- Guard over the right knee of a wearable suit; it moves with the lower leg.
- Datum: the leg's axis at the height of the knee's pivot. Angles run from straight ahead toward the wearer's right.
- It stands on two flat ribs of the lower leg's shell, each 20 wide and 78 high, centred 116 below the pivot. One is at 6° and 72 from the axis, the other at 44° and 74. Both lean by 2°.
- Two M5 screws come through each rib from behind, 56 apart.
- A 20 mm foam cushion, 72 high, lies behind it, centred 37 below the pivot.
- The thigh's shell ends about 24 above the pivot in front, and the knee goes 5° past straight.
- A man kneels on it, with about 900 N.
- Floor scuffs. Five a year.

Kneeling decides the layout. If the cap rested only on its ribs, 900 N would go into the lower leg's shell. With the cushion behind its upper half, the load goes straight to the knee, over about 94 × 72 mm, or 0.13 MPa. The ribs and their four screws then mainly hold the cap in place.

It is printed in PA12 and painted, since the curve, the pillars and the surface come in one build. The wall is 6 mm, with a border raised by 1.5 mm round two fields of small cells, 0.8 mm high.

Two pillars, 20 × 78 mm, grow inward from the wall to meet the ribs. Each has two holes, 6 mm wide and 9.5 deep, for M5 heat-set inserts, so no screw shows in front.

The top edge ends 6 to 14 mm above the pivot. That stays below the thigh's shell even with the knee 5° past straight.

CAD program (CadQuery, mm):

```python
"""Knee cap right."""

import math
import cadquery as cq

FAR = 400  # reach of a trimming cut


def turn(axis, angle):
    return cq.Location((0, 0, 0), axis, angle)


def around(angle, radius, z):
    """A place on a limb, facing out: 0 degrees is its front, 90 its outer side."""
    return turn((0, 0, 1), angle) * cq.Location((0, -radius, z)) * turn((1, 0, 0), 90)


INSERT_L = {4: 6, 5: 8, 6: 10}
GRAIN, GRAIN_PITCH, GRAIN_H = 3.2, 8, 0.8  # the small cells in the cap's two fields: size, pitch and height
SHELL_WALL = 6
BORDER_H = 1.5
KNEE_ROWS = ((-178, -84, 88, -80, 84), (-110, -92, 108, -94, 92), (-35, -96, 118, -99, 96), (36, -88, 106, -88, 90))
KNEE_PLAN, KNEE_RIDGE = ((-40, 24, 105, 210), 0.955), 24
KNEE_OUTLINE = ((2, -168), (46, -160), (84, -92), (88, 14), (0, 10), (-52, 6), (-56, -92), (-32, -158))  # seen along the ridge
KNEE_FIELDS = (((8, -158), (42, -153), (78, -90), (80, -6), (8, -10)), ((-2, -158), (-2, -10), (-47, -10), (-50, -90), (-28, -151)))
KNEE_GRAIN = ((-18, -146, 30, 74), (-18, -146, -4, 18))
KNEE_RIBS = [around(angle, radius, -116) * turn((1, 0, 0), 2) for angle, radius in ((6, 72), (44, 74))]
KNEE_RIB = (20, 78)
KNEE_PITCH = 56
KNEE_SCREWS = [rib * cq.Location((0, s * KNEE_PITCH / 2, 0)) for rib in KNEE_RIBS for s in (1, -1)]


def outline(points, radius):
    return cq.Sketch().polygon([*points, points[0]]).vertices().fillet(radius)


def prism(place, sketch, amount=FAR):
    return cq.Workplane(cq.Plane(place)).placeSketch(sketch).extrude(amount)


def boss(place, length, width, depth):
    """A flat seat with round corners, standing back from its place."""
    seat = cq.Sketch().rect(length, width).vertices().fillet(min(length, width) / 4)
    return prism(place, seat, -depth)


def insert_holes(body, places, size=4):
    for place in places:
        body = body.cut(cq.Workplane(cq.Plane(place)).circle((size + 1) / 2).extrude(-(INSERT_L[size] + 1.5)))
    return body


def sleeve(rings, wall=0):
    """A loft through rings (z, points); every second point is a crease, with an arc to the next. With a wall: the room inside."""
    sections = []
    for k, (z, points) in enumerate(rings):
        (z0, below), (z1, above) = rings[max(k - 1, 0)], rings[min(k + 1, len(rings) - 1)]
        inner = []
        for i, point in enumerate(points):
            along = cq.Vector(points[(i + 1) % len(points)]) - cq.Vector(points[i - 1])
            inward = cq.Vector(-along.y, along.x, 0).normalized()
            slope = (cq.Vector(above[i]) - cq.Vector(below[i])).dot(inward) / (z1 - z0)
            inner.append(cq.Vector(point) + inward * (wall * math.hypot(1, slope)))
        past = wall / 10 * ((k == len(rings) - 1) - (k == 0))
        section = cq.Workplane("XY", origin=(0, 0, z + past)).moveTo(inner[0].x, inner[0].y)
        for i in range(0, len(inner), 2):
            section = section.threePointArc(inner[i + 1], inner[(i + 2) % len(inner)])
        sections.append(section.wire().val())
    return cq.Workplane(obj=cq.Solid.makeLoft(sections))


def ovals(rows, creases, fullness):
    """Rings of a limb."""
    turns = [(math.radians(angle), size) for first, second in zip(creases, (*creases[1:], creases[0] + 360)) for angle, size in ((first, 1), ((first + second) / 2, fullness))]
    return tuple((z, tuple(((x0 + x1 + size * math.sin(t) * (x1 - x0)) / 2, (y0 + y1 - size * math.cos(t) * (y1 - y0)) / 2) for t, size in turns)) for z, x0, x1, y0, y1 in rows)


def outward(skin, angle, z):
    """The point where a ray from a limb's axis leaves its skin, and the normal there."""
    start = cq.Vector(0, 0, z)
    way = cq.Vector(math.sin(math.radians(angle)), -math.cos(math.radians(angle)), 0)
    inside = cq.Edge.makeLine(start, start + way * FAR).intersect(skin)
    point = start + way * inside.Edges()[0].Length()
    face = skin.facesIntersectedByLine(start, way, direction="AlongAxis")[0]
    return point, face.normalAt(point)


def grain(rings, field, taper=0):
    """Small raised cells in staggered rows on a limb's shell; the field narrows toward its foot by taper degrees."""
    top, bottom, first, last = field
    skin, places = sleeve(rings).val(), []
    rows = round((top - bottom) / (GRAIN_PITCH * math.sqrt(3) / 2))
    for row in range(rows + 1):
        z = top + (bottom - top) * row / rows
        middle = outward(skin, (first + last) / 2, z)[0]
        step = math.degrees(GRAIN_PITCH / (middle - cq.Vector(0, 0, z)).Length)
        shrink = taper * (row / rows) ** 3
        count = int((last - first - abs(shrink)) / step + 0.5 * (1 - row % 2))
        for k in range(count):
            along = step * (k + 0.3 + row % 2 / 2)
            point, normal = outward(skin, first + along if taper >= 0 else last - along, z)
            plane = cq.Plane(point, normal.cross(cq.Vector(0, 0, 1)), normal)
            places.append(cq.Location(plane) * turn((0, 0, 1), 36 * (row + 2 * k)))
    cell = (
        cq.Workplane("XY", origin=(0, 0, -GRAIN_H))
        .polygon(5, 2 * (GRAIN + 0.4))
        .extrude(2 * GRAIN_H, taper=20)
        .val()
    )
    return [cell.moved(place) for place in places]


def bordered(rings, place, edge, fields):
    """A shell within an edge, raised all round its fields."""
    shell = sleeve(rings, -BORDER_H).cut(sleeve(rings, SHELL_WALL)).intersect(prism(place, edge))
    for field in fields:
        shell = shell.cut(prism(place, field).cut(sleeve(rings)))
    return shell


KNEE_RINGS = ovals(KNEE_ROWS, *KNEE_PLAN)


def make_knee_cap_left():
    seats = [seat * turn((1, 0, 0), 180) for seat in KNEE_SCREWS]
    cap = bordered(KNEE_RINGS, around(KNEE_RIDGE, 0, 0), outline(KNEE_OUTLINE, 10), [outline(field, 5) for field in KNEE_FIELDS])
    for rib in KNEE_RIBS:
        cap = cap.union(boss(rib * turn((1, 0, 0), 180), *KNEE_RIB, 40).intersect(sleeve(KNEE_RINGS, SHELL_WALL / 2)))
    cap = insert_holes(cap, seats, 5)
    cells = grain(KNEE_RINGS, KNEE_GRAIN[0], 20) + grain(KNEE_RINGS, KNEE_GRAIN[1], -11)
    return cap.union(cq.Workplane().newObject(cells), clean=False)


result = make_knee_cap_left().mirror("YZ")
```
